- One of three equal jaws that grip the stem of a blind rivet. Three in each tool: 60,000 a year.
- Datum: the tool's axis, at the jaw's front face when closed.
- Stems: 1.5 to 2.8 mm, steel or aluminium, pulled rearward.
- The jaw slides in a hardened cone of 12° a side. The cone is 7 mm wide at its mouth, 0.5 mm behind the datum.
- In front, a nosepiece tail of up to 5.5 mm spreads the jaws. Behind, a pusher of 8.3 mm with a 4.2 mm tip does the same. Both have conical ends whose faces lean 25° from square to the axis.
- The pull rod's end lies 17 mm behind the datum; the jaws must be free to move back 4.9 mm.
- Load on each: 2.2 kN along the axis and about 6.8 kN inward.

At 60,000 a year, cutting fine teeth in a small wedge would be slow, so the jaw is metal injection moulded in O1 tool steel, teeth toward the core, and then hardened.

It is a third of a cone, 10 mm long, which leaves 7 mm to the rod. Its back follows the 12° taper and then runs straight at 9 mm diameter. Hollow cones at both ends match the 25° faces, so nosepiece and pusher spread the three jaws together.

The gripping groove has a radius of 1.4 mm, that of the thickest stem. Closed, the three leave a 1.2 mm opening, less than the thinnest. Eight teeth at 0.8 mm pitch are 0.3 mm deep. Their steep sides face rearward, the way the stem is pulled. The side faces stand about 0.035 mm back from the true third, so that neighbours do not bind.

The part in FreeCAD (millimetres):

```python
"""Jaw. A third of a cone, its back toward +Z."""

from math import cos, radians, sin, tan
import FreeCAD as App
import Part
from FreeCAD import Vector


def polar(centre, r, angle):
    return (centre[0] + r * cos(radians(angle)), centre[1] + r * sin(radians(angle)))


def slope(angle):
    return tan(radians(angle))


CASE_MOUTH = 7
TAPER = 12
JAW_D, JAW_LENGTH, JAW_PROUD, JAW_SHUT, JAW_CONE = 9, 10, 0.5, 1.2, 25
JAW_MOUTHS, JAW_GAP, TOOTH_R, TOOTH_PITCH, TOOTH_DEPTH, TEETH = (2.9, 4), 0.04, 1.4, 0.8, 0.3, 8


def face(points):
    return Part.Face(Part.makePolygon(points + points[:1]))


def spun(profile):
    """A turned shape about X from (x, diameter) pairs, inside then outside."""
    return face([Vector(x, d / 2, 0) for x, d in profile]).revolve(Vector(0, 0, 0), Vector(1, 0, 0), 360)


def jaw_back():
    front = CASE_MOUTH - 2 * JAW_PROUD * slope(TAPER) - 0.02
    return [(0, front), ((JAW_D - front) / 2 / slope(TAPER), JAW_D), (JAW_LENGTH, JAW_D)]


mouth_front, mouth_back = JAW_MOUTHS
first = mouth_front * slope(JAW_CONE)
cone = spun([(JAW_LENGTH - mouth_back * slope(JAW_CONE), 0), (first, 0), (0, 2 * mouth_front), *jaw_back(), (JAW_LENGTH, 2 * mouth_back)])
third = face(
    [Vector(0, *polar((0, JAW_GAP), r, a)) for r, a in ((0, 0), (JAW_D, 30), (JAW_D, 90), (JAW_D, 150))]
).extrude(Vector(JAW_LENGTH, 0, 0))
teeth = [(first + (k + share) * TOOTH_PITCH, 2 * (TOOTH_R + deep)) for k in range(TEETH) for share, deep in ((0, 0), (0.25, TOOTH_DEPTH))]
bite = spun(
    [(0, 0), (JAW_LENGTH, 0), (JAW_LENGTH, 2 * TOOTH_R), (first + TEETH * TOOTH_PITCH, 2 * TOOTH_R), *teeth[::-1], (0, 2 * TOOTH_R)]
)
bite.translate(Vector(0, 0, JAW_SHUT / 2 - TOOTH_R))

result = cone.common(third).cut(bite)
Part.show(result)
```
